A 1.2 tonne indoor robot rolls on four driven and steered wheels. Design the tread.

- The aluminium rim is a plain cylinder, 256 mm in diameter and 76 mm wide, with 0.5 mm chamfers at its edges.
- The axle must lie 150 mm above the floor.
- The fork leaves 90 mm between its cheeks and 158 mm above the axle.
- A wheel normally carries 2.8 kN. On an uneven floor, with one wheel in the air, it may carry 5.7 kN.
- The drive gives up to 200 N m at the wheel, at 0.5 m/s.
- The wheel is often steered on the spot, over concrete with rubble and splashes of putty.

There are no springs elsewhere in the chassis. 240 needed per year.

The axle height fixes the outside at 300 mm, so 22 mm of rubber lies over the rim. As the chassis has no springs, this layer is all that softens rubble, and I keep it solid: nothing to puncture.

Natural rubber grips concrete and resists tearing when the wheel is turned on the spot. It is pressed and cured directly on the rim, so the bond carries the drive. 200 N m makes 1.6 kN at the rim. It comes in from the floor, so the bond takes it near the contact patch and not all round: over a patch some 50 mm long and 76 mm wide, or 3,800 mm², that is 0.4 MPa. A sound bond of cured rubber to metal holds several MPa.

The tread takes the rim's full 76 mm, which leaves 7 mm to each fork cheek and 8 mm above. Its outer edges are rounded to 4 mm, since a sharp edge would be the first to tear while steering. The inside follows the rim's chamfers. The profile is the same on both sides, so the mould can part in the wheel's middle plane.

The model, in CadQuery:

```python
"""Tyre. The axle lies along Z, and the wheel's middle plane is at z = 0."""

import cadquery as cq

LEAD_IN = 0.5
WHEEL_D = 300
WHEEL_W = 76
RIM_D = 256

side, lip = WHEEL_W / 2, RIM_D - 2 * LEAD_IN
tyre = (
    cq.Workplane("XZ")
    .polyline([
        (lip / 2, -side),
        (WHEEL_D / 2, -side),
        (WHEEL_D / 2, side),
        (lip / 2, side),
        (RIM_D / 2, side - LEAD_IN),
        (RIM_D / 2, LEAD_IN - side),
    ])
    .close()
    .revolve(360, (0, 0, 0), (0, 1, 0))
    .edges(cq.selectors.RadiusNthSelector(-1))
    .fillet(4)
)

result = tyre
```
